Inside a powered wheel, one fixed piece serves as the internal gear of two planetary stages and as the axle on which the hub turns. Datum: its end face on the housing, z toward the wheel, in mm.
- Housing: spigot 53.98, 3 long; eight M4 screws on a 61 circle, at 30° and 60° in each quadrant, reaching 7.2 in; 3 mm dowel at 90°, 3.2 proud.
- Planets, module 0.7, 20°: 27 teeth on a 15.75 radius, z 7.9 to 15.9; 24 teeth on a 16.8 radius, z 26.4 to 40.4. Up to 417 N each. Planet teeth are 0.015 thin; backlash 0.03.
- Bearings 60 × 78 × 10 at z 14 and 26, inner rings standing still; then a locknut M60 × 1, z 36 to 40.5.
- Lip seal for a 70 shaft, z 4.5 to 12.5.
- Hub mouth, bore 86.5, from z 3.
- Bending at the datum: 99 N m.
- Greased; 1,000 a year.

Both planet sets fit the same ring: 27 + 2 × 15.75 / 0.7 and 24 + 2 × 16.8 / 0.7 each give 72 teeth. So one broach can cut both stages in a single pass through the whole 40.5 mm.

I turn it from prehardened 42CrMo4 tube. Teeth and seal track get a thin hard skin, and the seats are ground afterwards, true to the teeth. The bearing seat is 59.98 mm, a sliding fit, since the inner rings stand still under the load. A shoulder at z 14 stops them. Behind the tooth roots the wall is 3.9 mm there and 3.2 mm at the thread's undercut.

The collar is 85 mm across and 3.5 thick. It reaches 0.5 mm into the hub's mouth with 0.75 mm round it, which shields the seal. The M4 holes are drilled 10 deep, so they end before the bearing seat, and 2.4 mm of metal remains between them and the roots.

The model, in FreeCAD:

```python
"""Ring gear."""

import math
import FreeCAD as App
import Part
from FreeCAD import Vector

HOUSING_L = 35
BODY_D = 85
RING_PCD, RING_ANGLES, RING_DOWEL_ANGLE = 61, (30, 60, 120, 150, 210, 240, 300, 330), 90
RING_SPIGOT_D = 54
SLIDING_FIT = 0.02
SPIGOT_L = 3
PITCH = {2.5: 0.45, 3: 0.5, 4: 0.7, 5: 0.8, 60: 1}
M4_THREAD = 8.5
M4_DRILLED = 10
DOWEL_D = 3
DOWEL_IN = 4.8
MAIN_BEARING, MAIN_X, SPACER_L = (60, 78, 10), 49, 2
HUB_SEAL = (70, 85, 8)
MAIN_SEAT = MAIN_BEARING[0] - SLIDING_FIT
COLLAR_L = 3.5
NUT_X = MAIN_X + 2 * MAIN_BEARING[2] + SPACER_L
NUT_L = 4.5
RING_L = NUT_X + NUT_L - HOUSING_L
MODULE, PRESSURE_ANGLE, THINNING = 0.7, 20, 0.015
RING_TEETH, RING_TIP_D = 72, 49.4
SHOULDER_Z = MAIN_X - HOUSING_L
RING_OUTSIDE = [(BODY_D, COLLAR_L, 0.2), (HUB_SEAL[0] + 1.4, COLLAR_L + 0.7, (0, 0.7)), (HUB_SEAL[0], SHOULDER_Z - 0.5, 1), (66, SHOULDER_Z, (0, 0.5)),
                (MAIN_SEAT + 0.5, SHOULDER_Z + 0.25, (0, 0.25)), (MAIN_SEAT, RING_L, 0.6)]
RING_INSIDE = [(RING_SPIGOT_D, SPIGOT_L + 0.5, 0.5), (RING_TIP_D, RING_L, (0, 0.8))]
RING_RELIEF = (MAIN_BEARING[0] - 1.5, NUT_X - HOUSING_L - 1.3, 1.85)


def polar(radius, angle):
    return radius * math.cos(math.radians(angle)), radius * math.sin(math.radians(angle))


RING_HOLES = [polar(RING_PCD / 2, a) for a in RING_ANGLES]
RING_DOWEL = polar(RING_PCD / 2, RING_DOWEL_ANGLE)


def flank(steps, way):
    """The (radius, z) corners of turned steps, with their chamfers; way is 1 outside and -1 in a bore."""
    corners, z0 = [], 0
    for k, (d, z1, edge) in enumerate(steps):
        first, last = edge if isinstance(edge, tuple) else (edge, edge)
        if k > 0:
            first = min(first, max(way * (d - steps[k - 1][0]) / 2, 0))
        if k < len(steps) - 1:
            last = min(last, max(way * (d - steps[k + 1][0]) / 2, 0))
        corners += [(d / 2 - way * first, z0), (d / 2, z0 + first)] if first else [(d / 2, z0)]
        corners += [(d / 2, z1 - last), (d / 2 - way * last, z1)] if last else [(d / 2, z1)]
        z0 = z1
    return [p for p, before in zip(corners, [(-1, -1), *corners]) if math.dist(p, before) > 1e-6]


def half_section(outside, inside):
    """Half the section of a turned piece, to be revolved about z."""
    points = [Vector(r, 0, z) for r, z in flank(outside, 1) + flank(inside, -1)[::-1]]
    return Part.Face(Part.makePolygon(points + points[:1]))


def groove(root_d, z, width):
    """The ring that a groove takes out of the outside of a turned piece."""
    outer = Part.makeCylinder(root_d / 2 + 2, width, Vector(0, 0, z))
    return outer.cut(Part.makeCylinder(root_d / 2, width, Vector(0, 0, z)))


def tooth_flank(teeth, root_r, tip_r, thinning, count):
    """Points (radius, half angle) up the involute flank of a tooth."""
    pitch_r = MODULE * teeth / 2
    base_r = pitch_r * math.cos(math.radians(PRESSURE_ANGLE))
    involute = lambda r: math.sqrt((r / base_r) ** 2 - 1) - math.acos(base_r / r)
    at_base = (math.pi * MODULE / 2 - thinning) / (2 * pitch_r) + involute(pitch_r)
    start = max(root_r, base_r)
    radii = [start + (tip_r - start) * (k / (count - 1)) ** 1.3 for k in range(count)]
    return [(r, math.degrees(at_base - involute(r))) for r in radii]


def toothed(teeth, root_r, tip_r, thinning):
    """The outline of involute teeth, one of which points along x."""
    points, pitch = tooth_flank(teeth, root_r, tip_r, thinning, 3), 360 / teeth
    foot = points[0][1]
    edges = []
    for a in (k * pitch for k in range(teeth)):
        up = [Vector(*polar(r, a - half)) for r, half in points]
        down = [Vector(*polar(r, a + half)) for r, half in reversed(points)]
        edges += [Part.Arc(*up).toShape(),
                  Part.LineSegment(up[-1], down[0]).toShape(),
                  Part.Arc(*down).toShape(),
                  Part.LineSegment(down[-1], Vector(*polar(root_r, a + pitch - foot))).toShape()]
    return Part.Face(Part.Wire(edges))


RING_GAPS = (RING_TEETH, RING_TIP_D / 2, MODULE * (RING_TEETH / 2 + 1.25), -THINNING)


def drill(piece, places, d, depth):
    """Blind holes up into the piece from its underside."""
    return piece.cut([Part.makeCylinder(d / 2, depth, Vector(x, y, 0)) for x, y in places])


def tapped(piece, places, d, thread, drilled):
    """Blind tapped holes up into the piece from its underside."""
    return drill(drill(piece, places, d, thread), places, d - PITCH[d], drilled)


ring = half_section(RING_OUTSIDE, RING_INSIDE).revolve(Vector(0, 0, 0), Vector(0, 0, 1), 360)
ring = ring.cut(groove(*RING_RELIEF))
ring = ring.cut(toothed(*RING_GAPS).extrude(Vector(0, 0, RING_L)))
ring = tapped(ring, RING_HOLES, 4, M4_THREAD, M4_DRILLED)
ring = drill(ring, [RING_DOWEL], DOWEL_D + 0.1, DOWEL_IN)

result = ring
Part.show(result)
```
